A fixed stop for a tool that swings on the front of a washing robot.

- It stands on a 5 mm aluminium plate, 62 mm from the tool's pivot.
- The tool's arm is 3 mm sheet. Its near face runs 10 mm from the plate, and the arm can shift another 2.5 mm outward.
- The arm's jaws are cut to stop on a 16 mm round.
- Over a roof edge the tool hangs on two such pegs: 18 kg × 9.81 × 0.42 m / 0.062 m = 1.2 kN together. One may have to take it all.
- A belt runs behind the plate, so nothing may stand proud there. The plate may be drilled.
- 200 a year, always wet.

The shifted arm reaches 15.5 mm from the plate, so a 20 mm peg still stands 4.5 mm beyond it.

The jaws call for 16 mm, and bright 303 bar comes at that size: face it, chamfer it, tap one end. A countersunk M6 screw from behind lies flush on the belt's side. The thread is 13 mm deep, and the drill stops short of the outer end, which stays closed.

If one peg takes 1.2 kN at 14 mm from the plate, the moment is 17 N m. Around the thread the peg bears about 43 MPa. Its foot, 15 mm across inside the chamfer, keeps the screw's extra pull near 17,000 / 7.5 = 2.3 kN, which a tightened M6 holds.

The model, in build123d:

```python
"""Stop peg."""

from functools import cache
from build123d import *

STOP_PEG, PEG_THREAD = [(16, 20)], (6, 13)  # its screw lies flush on the belt's side
X, Y, Z = Vector(1, 0, 0), Vector(0, 1, 0), Vector(0, 0, 1)
UP, DOWN = (Align.CENTER, Align.CENTER, Align.MIN), (Align.CENTER, Align.CENTER, Align.MAX)
CUT = Mode.SUBTRACT
PITCH = {3: 0.5, 4: 0.7, 5: 0.8, 6: 1, 8: 1.25, 10: 1.5, 12: 1.75}
DRILL_POINT = 0.3  # height of a 118 degree point, in diameters


def at(x, y, z, up=Z, along=None):
    """A place whose z points along up, and whose x points along along."""
    up = Vector(up).normalized()
    return Location(Plane((x, y, z), x_dir=along or (Y if abs(up.X) > 0.9 else X - up * up.X), z_dir=up))


def half_section(steps, bore=(), edge=0.5):
    """The corners (r, z) of a turned piece, up the outside and down the bore, with its outer edges broken."""
    def stairs(rows):
        starts = [0, *(row[1] for row in rows)]
        return list(dict.fromkeys(p for (d, z, *cone), start in zip(rows, starts) for p in ((d / 2, start), ((cone or [d])[0] / 2, z))))

    length = steps[-1][1]
    inside = stairs([*bore, (0, length)] if not bore or bore[-1][1] < length else bore)
    corners, out = [Vector(p) for p in stairs(steps) + inside[::-1]], []
    for k, p in enumerate(corners):
        a, b = corners[k - 1] - p, corners[(k + 1) % len(corners)] - p
        if p.X > 0 and b.cross(a).Z > 0 and a.dot(b) > -0.01 and min(a.length, b.length) > 0.2:
            size = min(edge, 0.4 * a.length, 0.4 * b.length)
            out += [p + a.normalized() * size, p + b.normalized() * size]
        else:
            out.append(p)
    return [(round(p.X, 3), round(p.Y, 3)) for p in out]


def polygon(points, plane=Plane.XY, radius=0):
    with BuildSketch(plane) as sketch:
        with BuildLine():
            Polyline(*points, close=True)
        make_face()
        if radius:
            fillet(sketch.vertices(), radius)
    return sketch.sketch


def turned(steps, bore=(), edge=0.5):
    revolve(polygon(half_section(steps, bore, edge), Plane.XZ), Axis.Z)


def drilled(d, depth):
    """A blind hole down from the current places, ending in the drill's point."""
    Cylinder(d / 2, depth, align=DOWN, mode=CUT)
    with Locations(at(0, 0, -depth, -Z)):
        Cone(d / 2, 0, DRILL_POINT * d, align=UP, mode=CUT)


def tap_drill(d, pitch=None):
    return round(d - (pitch or PITCH[d]) + 0.01, 1)


def tapped(d, depth, pitch=None):
    """A blind thread, drilled three pitches deeper."""
    Cylinder(d / 2, depth, align=DOWN, mode=CUT)
    drilled(tap_drill(d, pitch), depth + 3 * (pitch or PITCH[d]))


@cache
def make_stop_peg():
    with BuildPart() as part:
        turned(STOP_PEG)
        with Locations(at(0, 0, 0, -Z)):
            tapped(*PEG_THREAD)
    return part.part


result = make_stop_peg()
```
